- Holds the fixed ends of a forklift's two lifting chains, and the two cables that run up beside them.
- Datum: the lift cylinder's upright axis. The cylinder is 63.5 mm in diameter and must not be touched or loaded.
- Chains: 45 mm behind the axis, 53.6 mm to each side. They end in M16 studs that point down and must be adjustable.
- Cables: 5 mm, 45 mm behind the axis, 86.1 mm to each side. Each is gripped by an M12 x 1.5 gland.
- Below: a post, 38.1 mm wide and 15.9 mm thick, its middle 42 mm behind the axis. The plate rests on it.
- Behind: a bulkhead, 108.35 mm from the axis.
- Above: a mast tie begins 35 mm over the post's top.
- Each chain pulls upward with up to 8.9 kN, when the lift stalls at its relief valve.
- 300 a year.

The chains pull up almost in line with the post, 45 against 42 mm behind the axis, so the post takes most of the load in tension and the plate only carries it sideways. It is 19 mm S355, plasma cut, welded to the post and, along its rear edge, to the bulkhead.

The lever from the post's edge to a chain is 53.6 - 19.1 = 34.5 mm. The bending is 8.9 kN x 34.5 mm = 307 N m. Across 74 mm of plate, 19 mm thick, that is 69 MPa.

A hollow in the front edge goes round the cylinder and clears it by 2.2 mm at the middle. The chain holes are 17.5 mm, plain, so a nut underneath can set each chain's length. The cable holes are tapped for their glands. The plate ends 25 mm beyond them.

CAD program (CadQuery, mm):

```python
"""Anchor plate."""

import cadquery as cq

T13 = 12.7
T19 = 19.05
CLEAR = {3: 3.4, 4: 4.5, 5: 5.5, 6: 6.6, 8: 9, 10: 11, 12: 13.5, 16: 17.5}
SIDES = (-1, 1)
RAIL_W = 101.6
MAST_X0 = 85
MAST_X1 = MAST_X0 + RAIL_W
TIE_X = MAST_X1 + T19
RAM_X = 110
CROSSHEAD_Y = 76.2
SHEAVE_R = 45
SHEAVE_RING = 2
LEAD_GROOVE = 46
SHEAVE_Y = CROSSHEAD_Y / 2 + SHEAVE_RING
CHAIN_Y, LEAD_Y = SHEAVE_Y + 13.5, SHEAVE_Y + LEAD_GROOVE
WALL_X0 = TIE_X + T13


def mirrored(points):
    """An outline's half, completed across v = 0."""
    return [*points, *[(u, -v) for u, v in reversed(points)]]


def corners(plate, points):
    """The plate's upright edges at the points."""
    return plate.edges("|Z").filter(
        lambda e: any(abs(e.Center().x - u) < 0.01 and abs(e.Center().y - v) < 0.01 for u, v in points)
    )


def make_anchor_plate():
    # about the cylinder's axis
    half = LEAD_Y + 25
    plate = (
        cq.Workplane("XY")
        .polyline(mirrored([(WALL_X0 - RAM_X, half), (17, half), (17, 36), (34, 19)]))
        .close()
        .extrude(T19)
    )
    plate = corners(plate, mirrored([(17, half), (34, 19)])).fillet(15)
    plate = corners(plate, mirrored([(17, 36)])).fillet(5)
    return (
        plate.faces(">Z")
        .workplane(origin=(0, 0, T19))
        .pushPoints([(SHEAVE_R, s * CHAIN_Y) for s in SIDES])
        .hole(CLEAR[16])
        .faces(">Z")
        .workplane(origin=(0, 0, T19))
        .pushPoints([(SHEAVE_R, s * LEAD_Y) for s in SIDES])
        .hole(12)
    )


result = make_anchor_plate()
```
